One motor drives the wheels and legs of a toy through a gearbox in two halves, of which this is the left, 100,000 a year. From the leg shaft's axis in the seam plane, three 2 mm gear pins stand 12.6 mm up, 12 forward and 12.6 up, and 12 forward and 25.2 up; they end 21.6 mm left of the seam, and their gears end at 18.8, 14.7 and 11.4. A 6.4 mm journal leaves at the datum, where a crank begins 23.1 mm out, a motor 20 mm across, 15 over its flats to left and right and 25 long lies on the seam 25.2 up with its face and 6 mm nose forward, the face 4 mm back, a 10 mm turret neck turns upright 12 mm forward between 35 and 21 mm down under a 13 mm lip, a 2 mm upright shaft runs on up through it, four 2.6 mm screws come from the right half, and the body has three 3.2 mm locating holes; the last gear, of 9.6 mm pitch radius, carries up to 85 N mm. The screws stand 18 forward and 41.2 up, 15 back and 41.2 up, 23 back and 7.3 up, and 24.2 forward and 16 down; the body's holes 7 forward and 41.2 up, 30 back and 41.2 up, and 0.4 back and 24 down.

The worst tooth force is only 85 / 9.6 = 9 N, so an ABS case with a 1.6 mm wall is stiff enough, and moulding gives all the pin centres from one piece of steel.

Only the spur gears need the full depth of 22.8 mm. Over the motor and the turret's neck the case steps down to 9.4 mm, which leaves room in the toy. Three bosses hold the pins' ends in 2.04 mm holes. Their noses stop 0.2 to 0.3 mm short of the gears and so serve as thrust faces, with no washers.

The leg shaft's journal runs directly in a 6.6 mm hole in the wall. Half-round seats take the motor and the turret's neck, and a tongue by the motor's face closes on its nose, because the first mesh pushes the motor sideways. Four ears take the screws, and three 3 mm pegs place the gearbox in the body.

The part in CadQuery (millimetres):

```python
"""Left gearbox. Its tongue shuts the motor's nose into the other half's bracket, against the push of the first mesh.

It is drawn in a side frame: x runs back, y up, and z to the left from the seam. The leg shaft's axis, the brief's datum, stands at (113, 60, 0).
"""

import math
import cadquery as cq

BOSS_DRAFT = 0.6
CORNER = 0.8  # radius of the inside corners between walls
PLAY = 0.25  # between mouldings that move or are laid together
COLUMN_Y = 101
SHOULDER = (113, 79)
SPUR_M = 0.6
PINION = 10
SECOND_WHEEL = 32
THIRD_WHEEL = 30
LEG_WHEEL = 32
LEVER = 19
CRANK = (SHOULDER[0], SHOULDER[1] - LEVER)
THIRD = (CRANK[0], CRANK[1] + SPUR_M * (PINION + LEG_WHEEL) / 2)
SECOND = (THIRD[0] - SPUR_M * (PINION + THIRD_WHEEL) / 2, THIRD[1])  # over the turret's axis
FIRST = (SECOND[0], SECOND[1] + SPUR_M * (PINION + SECOND_WHEEL) / 2)
PIN_D = 2
RUNNING = 2.1
PIN_END = 21.6
THIRD_X = 11.5
LEG_WHEEL_X = 15.2
JOURNAL = 6.4
MOTOR_Y = FIRST[0] + 16  # front face of the 130 motor: 20 across, 15 over its flats, 25 long, shaft 2
CASE = [(88.4, 98), (88.4, 62), (92, 56), (92, 25), (110, 25), (110, 44), (126, 47), (126, 70.5), (147, 70.5), (147, 98)]
CASE_WALL, CASE_SHALLOW, CASE_DEEP, EAR_X = 1.6, 9.4, 22.8, 2.5
CASE_TOWER = [*CASE[:2], (91.4, 57), (103, 45.5), (118, 45.5), CASE[6], (126, 78.5), (114.5, 98)]  # what stands up round the spur gears
CASE_SCREWS = [(95, 101.2), (128, 101.2), (136, 67.3), (88.8, 44)]
CASE_PEGS = [(106, 101.2), (143, 101.2), (113.4, 36)]
COLLAR_Z, NECK_D = (25, 37), 10
SCREW = (2.6, 2.05, 2.9, 5.5, 5.2)


def inset_points(points, by):
    """The corners of a polygon whose sides are moved in."""
    corners, out = [cq.Vector(*p) for p in points], []
    for a, b, c in zip(corners[-1:] + corners, corners, corners[1:] + corners[:1]):
        m, n = (cq.Vector(0, 0, 1).cross(d.normalized()) for d in (b - a, c - b))
        corner = b + (m + n) * (by / (1 + m.dot(n)))
        out.append((corner.x, corner.y))
    return out


def outline(points, radius, inset=0.0):
    """A polygon with round corners."""
    corners = inset_points(points, inset)
    return cq.Sketch().polygon([*corners, corners[0]]).vertices().fillet(radius)


def pad(sketch, height, draft, edge):
    """A sketch drawn up from the seam, narrowing by its draft, with a radius round its far edge."""
    return cq.Workplane("XY").placeSketch(sketch).extrude(height, taper=draft).faces(">Z").edges().fillet(edge)


def brick(x0, x1, y0, y1, z0, z1):
    return cq.Workplane("XY", origin=(x0, y0, z0)).box(x1 - x0, y1 - y0, z1 - z0, centered=False)


def peg(at, d, z0, z1, draft=BOSS_DRAFT):
    """A round post or hole that is d across at z0 and narrows toward z1; with a negative draft it widens."""
    place, height = cq.Plane((*at, z0), (0.6, 0.8, 0), (0, 0, 1)), z1 - z0
    if not draft:
        return cq.Workplane(place).circle(d / 2).extrude(height)
    cone = cq.Solid.makeCone(d / 2, d / 2 - height * math.tan(math.radians(draft)), height)
    return cq.Workplane(obj=cone.moved(place.location))


def slot(a, b, width):
    """A round-ended slot between two centres."""
    length, r = math.dist(a, b), width / 2
    place = cq.Plane((*a, 0), (b[0] - a[0], b[1] - a[1], 0), (0, 0, 1))
    return (
        cq.Workplane(place)
        .moveTo(0, -r)
        .lineTo(length, -r)
        .threePointArc((length + r, 0), (length, r))
        .lineTo(0, r)
        .threePointArc((-r, 0), (0, -r))
        .close()
    )


def upright(d, x, y0, y1):
    """A cylinder that stands upright in the side frame."""
    return cq.Workplane(cq.Plane((x, y0, 0), (1, 0, 0), (0, 1, 0))).circle(d / 2).extrude(y1 - y0)


def case_form(inset=0.0):
    """A half of the gearbox; the deep one steps down over the motor and the turret's collar."""
    edge = CORNER + CASE_WALL - inset
    low = pad(outline(CASE, 3 - inset, inset), CASE_SHALLOW - inset, 1, edge)
    tower = pad(outline(CASE_TOWER, 3 - inset, inset), CASE_DEEP - inset, 1, edge)
    return low.union(tower)


def fin(x0, x1, y0, y1, tip, root):
    """A rib that has these sizes at its tip and thickens toward its root."""
    grown = (root - tip) * math.tan(math.radians(BOSS_DRAFT))
    place = cq.Plane(((x0 + x1) / 2, (y0 + y1) / 2, root), (1, 0, 0), (0, 0, -1))
    return cq.Workplane(place).rect(x1 - x0 + 2 * grown, y1 - y0 + 2 * grown).extrude(root - tip, taper=BOSS_DRAFT)


def case_half(ear):
    """A half of the gearbox, drawn as the left one: walls, ears, the turret's collar and the motor's cradle."""
    shaft, motor_z = SECOND[0], FIRST[1]
    ribs = [
        fin(90, 112, COLLAR_Z[1], COLLAR_Z[1] + CASE_WALL, 0, 12),
        fin(90, 112, 42, 42 + CASE_WALL, 0, 12),
        fin(MOTOR_Y + 17, MOTOR_Y + 18.4, 69, 100, 0, 12),
        fin(MOTOR_Y + 25.2, MOTOR_Y + 26.6, 69, 100, 0, 12),
    ]
    half = case_form()
    for at in CASE_SCREWS + CASE_PEGS:
        wall = min(
            (
                (a[0] + (b[0] - a[0]) * k / 50, a[1] + (b[1] - a[1]) * k / 50)
                for a, b in zip(CASE, CASE[1:] + CASE[:1])
                for k in range(50)
            ),
            key=lambda p: math.dist(p, at),
        )
        half = half.union(slot(at, wall, 5.6).extrude(ear if at in CASE_SCREWS else EAR_X, taper=1))
    for at in CASE_PEGS:
        half = half.union(peg(at, 3, EAR_X, EAR_X + 4, 1))
    half = half.cut(case_form(CASE_WALL))

    # ribs, cut off where they run into the wall
    middle = case_form(CASE_WALL / 2)
    for rib in ribs:
        half = half.union(rib.intersect(middle))

    # for the turret's neck and the motor's leads
    half = half.cut(upright(NECK_D + PLAY, COLUMN_Y, COLLAR_Z[0] - 1, COLLAR_Z[1] + 2.5))
    half = half.cut(brick(MOTOR_Y + 24.9, 150, FIRST[1] - 10.5, FIRST[1] - 4, -1, 2))
    half = half.cut(upright(RUNNING, shaft, 41, 45))

    along = cq.Workplane("YZ", origin=(MOTOR_Y, motor_z, 0))
    motor = along.circle(10.1).extrude(25.1).cut(brick(MOTOR_Y - 1, MOTOR_Y + 27, motor_z - 12, motor_z + 12, 7.6, 12))
    half = half.cut(motor).cut(cq.Workplane("YZ", origin=(MOTOR_Y, motor_z, 0)).circle(5.05).extrude(28))
    return half.cut(peg(CRANK, JOURNAL + 0.2, CASE_DEEP - 3, CASE_DEEP + 1, 0))


def nose_seat():
    """It takes the bearing boss on the motor's face."""
    return cq.Workplane("YZ", origin=(MOTOR_Y - 3, FIRST[1], 0)).circle(3.05).extrude(4)


floor = CASE_DEEP - CASE_WALL
case = case_half(7.5)
case = case.union(fin(MOTOR_Y - 1.7, MOTOR_Y - 0.3, FIRST[1] - 2.6, FIRST[1] + 2.6, 1, floor + 0.3).cut(nose_seat()))
for at, tip in ((FIRST, THIRD_X + 0.2), (SECOND, LEG_WHEEL_X - 0.3), (THIRD, 19)):
    case = case.union(peg(at, 3.3, tip, tip + 1, -3))  # its nose bears on a pinion's end, clear of the gate's mark
    case = case.union(peg(at, 4.2, tip + 0.7, floor + 0.3, -BOSS_DRAFT))
    case = case.cut(peg(at, PIN_D + 0.04, tip, PIN_END + 0.2, 0))
for at in CASE_SCREWS:
    case = case.cut(peg(at, SCREW[1] + 0.08, 0, 7.5))

result = case
```
